This part closes an outdoor LED sign from behind and hangs its 9 kg on two posts. From the sign's middle, with x to the right as seen from the front and z up, the frame is 850 × 450 mm; its line of 4.2 mm tapping screws runs 10 mm inside the edge, and the last screws on each side must hit corner pieces at x ±367.5 and z ±167.5 mm. Inside that line lies soft foam, 6 × 3 mm, in a 2.1 mm deep rebate. The posts touch the outside, with M6 bolts at x ±160, z ±170. A card at (240, 70) has holes 90 × 60 mm apart, and a converter at (290, −100) has two 100 mm apart, both for M3. An M12 cable gland goes at (385, −160), and an M12 breather and drain at (−385, −188). Wind adds 65 N. Ten a year.

The back is both lid and mounting plate. I choose 2 mm aluminium 5052-H32, laser-cut and powder-coated: light, weatherproof, and soft enough to press steel clinch parts into. At 846 × 446 mm it stays 2 mm inside the frame's edge.

A thin plate bows between its screws and would let the foam go slack. So there are twenty 4.8 mm holes, six along each long side and four along each short one, 147 and 112 mm apart. They squeeze the 3 mm foam into 2.1 mm, by up to 30 %. The holes lie outside the foam and need no seal.

Blind clinch nuts in four 8.7 mm holes take the post bolts, and blind standoffs in six 4.2 mm holes carry the electronics, so none of these opens a path for water. Two 12.5 mm holes take gland and breather.

CAD program (CadQuery, mm):

```python
"""Sign back, drawn flat about the sign's middle: x is the brief's x, y is the brief's z, and z runs inward from the outer face."""

import cadquery as cq

SIDES = (1, -1)
CLEAR_M12 = 12.5
CLEAR_42 = 4.8
CLINCH_M6_HOLE = 8.7
STANDOFF_M3_HOLE = 4.2
SIGN_W = 850
SIGN_H = 450
CORNER = 45
SPIGOT_L = 25
BACK_T = 2
BACK_INSET = 2
BACK_SCREW_AT = 10
SIGN_POST_X = 160
SIGN_BOLT_PITCH = 340
LONG_BEZEL_L, SHORT_BEZEL_L = SIGN_W - 2 * CORNER, SIGN_H - 2 * CORNER
LONG_BEZEL_SCREWS, SHORT_BEZEL_SCREWS = 6, 4  # close enough for the back to press its gasket all round
LONG_BEZEL_HOLES = [(k / (LONG_BEZEL_SCREWS - 1) - 0.5) * (LONG_BEZEL_L - SPIGOT_L) for k in range(LONG_BEZEL_SCREWS)]
SHORT_BEZEL_HOLES = [(k / (SHORT_BEZEL_SCREWS - 1) - 0.5) * (SHORT_BEZEL_L - SPIGOT_L) for k in range(SHORT_BEZEL_SCREWS)]
BACK_HOLES = [(x, k * (SIGN_H / 2 - BACK_SCREW_AT)) for x in LONG_BEZEL_HOLES for k in SIDES] + [(k * (SIGN_W / 2 - BACK_SCREW_AT), z) for z in SHORT_BEZEL_HOLES for k in SIDES]
SIGN_BOLTS = [(i * SIGN_POST_X, k * SIGN_BOLT_PITCH / 2) for i in SIDES for k in SIDES]
SIGN_VENT = (-385, -188)
SIGN_GLAND, CARD_AT, CARD, SUPPLY_AT, SUPPLY = (385, -160), (240, 70), (100, 70), (290, -100), (110, 60, 18)
CARD_HOLES = [(i * (CARD[0] / 2 - 5), k * (CARD[1] / 2 - 5)) for i in SIDES for k in SIDES]
SUPPLY_HOLES = [(i * (SUPPLY[0] / 2 - 5), 0) for i in SIDES]
SIGN_STANDOFFS = [(CARD_AT[0] + x, CARD_AT[1] + z) for x, z in CARD_HOLES] + [(SUPPLY_AT[0] + x, SUPPLY_AT[1] + z) for x, z in SUPPLY_HOLES]


def panel(width, height, thick, *drillings, radius=0):
    """A flat panel; each drilling is a list of points and their diameter."""
    part = cq.Workplane("XY").box(width, height, thick, centered=(True, True, False))
    if radius:
        part = part.edges("|Z").fillet(radius)
    for points, d in drillings:
        part = part.faces(">Z").workplane(origin=(0, 0, 0)).pushPoints(points).hole(d)
    return part


result = panel(SIGN_W - 2 * BACK_INSET, SIGN_H - 2 * BACK_INSET, BACK_T, (BACK_HOLES, CLEAR_42), (SIGN_BOLTS, CLINCH_M6_HOLE), (SIGN_STANDOFFS, STANDOFF_M3_HOLE), ([SIGN_GLAND, SIGN_VENT], CLEAR_M12), radius=4)
```
